The fixed live parts of a 160 A, 380 V contactor's three poles sit on one insulating base across an earthed steel bar.
- Datum: x from the middle pole, y down from the bar's centreline, z forward from its rear face. Poles at x -51, 0, 51.
- Bar: 30 x 10 mm, M6 threads at x ±51, y 0.
- Contact carriers: copper feet 16 mm wide, y -71 to -27.5, underside at z 5, centred 1 mm to +x of each pole. M6 bolts from behind at y -58.5 and -43. They must not turn.
- Lower terminals: 20 mm wide, from y 23 downward, underside at z 6. An M6 bolt from behind at y 33 clamps terminal and braid, with no plastic in that joint.
- At least 8 mm in air between poles and to the bar.
- Each contact presses back with 19 N. Air is 40 °C; arcs burn nearby.
- Room: 140 mm wide.
- 12,000 a year.

Hot copper is bolted to this base and arcs burn close by, so it is pressed in BMC, a thermoset that does not soften. The mould opens front to back; walls have 0.6° of draft and nothing is undercut.

The body is 130 mm wide and straddles the bar in a groove 30.6 mm wide at its mouth. Two bolts hold it through 5 mm of material over the bar. These bolts are earthed, so a 3 mm wall rising to z 29 separates each from the live carrier beside it. Between the poles, deep channels lengthen the surface path.

Each carrier foot lies on a 5 mm floor between ribs 16.2 mm apart, which stop it turning.

At each lower terminal a hexagonal recess 4.7 mm deep holds an M6 nut. The nut stands proud of the floor, so that the terminal rests on steel and the current joint keeps its pressure even if the moulding shrinks. The depth is set by the lowest nut: M6 nuts are 4.9 to 5.2 mm high, and stand 0.2 to 0.5 mm proud. A recess 5.0 mm deep would suit a nut of the full height, but the lowest would lie 0.1 mm below the floor and leave the terminal on plastic. A 3 mm boss behind thickens the material under that nut.

The part in CadQuery (millimetres):

```python
"""Pole base."""

from math import cos, radians, tan
import cadquery as cq

BAR_W = 30
BAR_T = 10
DRAFT = 0.6
POLE_PITCH, MIDDLE_X = 51, 4
POLES = [MIDDLE_X + POLE_PITCH * k for k in (-1, 0, 1)]
BASE_W, BASE_FLOOR, BASE_BRIDGE, BASE_SHELF = 130, 5, 15, 6
CARRIER_X = 1
CARRIER_W = 16
FOOT_BOLTS = (-58.5, -43)
BRAID_BOLT_Y = 33
POST_BOSS, POST_PROUD = 3, 0.5  # under the braid bolt's first nut, which stands proud of the base even if it is only 4.9 high
FLATS = {4: 7, 5: 8, 6: 10, 8: 13}
NUT = {4: 3.2, 5: 4.7, 6: 5.2, 8: 6.8}
SIDES = (-1, 1)


def block(x0, x1, y0, y1, start, end, radius=0):
    """A rectangular block, narrowing by the draft from start to end."""
    face = cq.Sketch().rect(x1 - x0, y1 - y0)
    if radius:
        face = face.vertices().fillet(radius)
    solid = cq.Workplane("XY").placeSketch(face).extrude(abs(end - start), taper=DRAFT)
    if end < start:
        solid = solid.rotate((0, 0, 0), (1, 0, 0), 180)
    return solid.translate(((x0 + x1) / 2, (y0 + y1) / 2, start))


def section(points):
    """A profile of (y, z) drawn across the whole width."""
    return cq.Workplane("YZ").polyline(points).close().extrude(BASE_W, both=True)


def peg(d, start, end, x=0, y=0, taper=DRAFT):
    """A round peg or core pin, narrowing by the taper from start to end."""
    length = abs(end - start)
    narrow = d / 2 - length * tan(radians(taper))
    direction = cq.Vector(0, 0, 1 if end > start else -1)
    return cq.Workplane(obj=cq.Solid.makeCone(d / 2, narrow, length, cq.Vector(x, y, start), direction))


def bar_groove():
    return block(-BASE_W, BASE_W, -BAR_W / 2 - 0.3, BAR_W / 2 + 0.3, 0, BAR_T)


half, poles, gaps = BASE_W / 2, [x - MIDDLE_X for x in POLES], [s * POLE_PITCH / 2 for s in SIDES]
wells = [((-71.5, -19), BASE_FLOOR), ((-16, 9), BASE_BRIDGE), ((19, 52), BASE_SHELF - POST_PROUD)]  # for the carrier, over the bar, for the lower terminal

base = block(-half, half, -74.5, 48, 0, 30, 1).intersect(
    section([(-80, 0), (50, 0), (50, 10), (28, 10), (12, 29), (-22, 29), (-35, 11), (-80, 10)])
)

for span, floor in wells:  # those between the poles lengthen the creepage path
    for x in poles:
        base = base.cut(block(x - 10.5, x + 10.5, *span, 30, floor, 1))
    for x in [gap + s * 6.4 for gap in gaps for s in SIDES]:
        base = base.cut(block(x - 5.2, x + 5.2, *span, 30, floor, 1))

widening = 30 * tan(radians(DRAFT))  # the notches in the upper edge widen towards the front
for x in gaps:
    base = base.cut(block(x - 11 - widening, x + 11 + widening, -80, -68 + widening, 30, 0))

for s in SIDES:  # skirts under the sides
    skirt = block(s * (half - 1.5) - 1.5, s * (half - 1.5) + 1.5, -73, 0, 0, -6)
    base = base.union(skirt.intersect(section([(-73, 0), (-16, -5), (-15.3, 0)])))

for x in poles:  # two ribs guide the carrier's foot, and a boss holds the braid bolt's first nut
    for s in SIDES:
        x0, x1 = sorted((x + CARRIER_X + s * (CARRIER_W / 2 + 0.1), x + s * 11))
        base = base.union(block(x0, x1, -65, -33, BASE_FLOOR, BASE_FLOOR + 3))
    base = base.union(peg(17, 0, -POST_BOSS, x, BRAID_BOLT_Y, taper=2))
    flats = FLATS[6] + 0.3
    narrow_flats = flats - 2 * NUT[6] * tan(radians(DRAFT))
    nut = (
        cq.Workplane("XY", origin=(x, BRAID_BOLT_Y, BASE_SHELF))
        .polygon(6, flats / cos(radians(30)))
        .workplane(offset=-NUT[6])
        .polygon(6, narrow_flats / cos(radians(30)))
        .loft()
    )
    base = base.cut(nut)

base = base.cut(bar_groove())
bolts = [(x + CARRIER_X, y) for x in poles for y in FOOT_BOLTS] + [(x, BRAID_BOLT_Y) for x in poles] + [(x, 0) for x in poles[::2]]
for x, y in bolts:
    base = base.cut(peg(7, BASE_BRIDGE, -POST_BOSS, x, y, taper=1))

result = base
```
